Ten strips a year are needed to close the bottom of a sliding shutter on a camera dark box. The shutter comes down on a flat deck and must leave no line of light.

- The shutter's lower edge is 164 mm long and 10 mm thick, with a 1 mm bevel along its front.
- When shut, that edge stops 2 mm above the deck. The drive's own end stop sets this gap, not the strip.
- The shutter's back face slides about 1 mm from a wall, and another seal closes that gap down to this edge. This strip should meet it, so it belongs at the back of the edge.
- The shutter arrives at up to 200 mm/s with at most 68 N.
- It opens and closes once per tested part, in a dry room.

A gap of 2 mm that is set elsewhere asks for something soft that is a little thicker. Foam 3 mm thick is squeezed by a third, which takes up small errors in the deck and the edge and still lets the drive reach its own stop.

The strip runs the full 164 mm. It is 6 mm wide and lies flush with the shutter's back, where it touches the other seal's ends. Below those ends a slit about 1 mm wide and 2 mm high stays open to the wall, to be checked for light. That leaves 4 mm of the edge free in front, so the foam stays off the bevel and is hard to see. Spread over 164 x 6 = 984 mm², the 68 N could press with 69 kPa, far more than soft foam needs.

It is a plain rectangle cut from sheet and glued to the edge, and can be peeled off when worn.

CAD program (CadQuery, mm):

```python
"""Sill strip."""

import cadquery as cq

STRIP_W = 6
STRIP_T = 3
SHUTTER_W = 164


result = cq.Workplane("XY").box(SHUTTER_W, STRIP_W, STRIP_T, centered=(True, True, False))
```
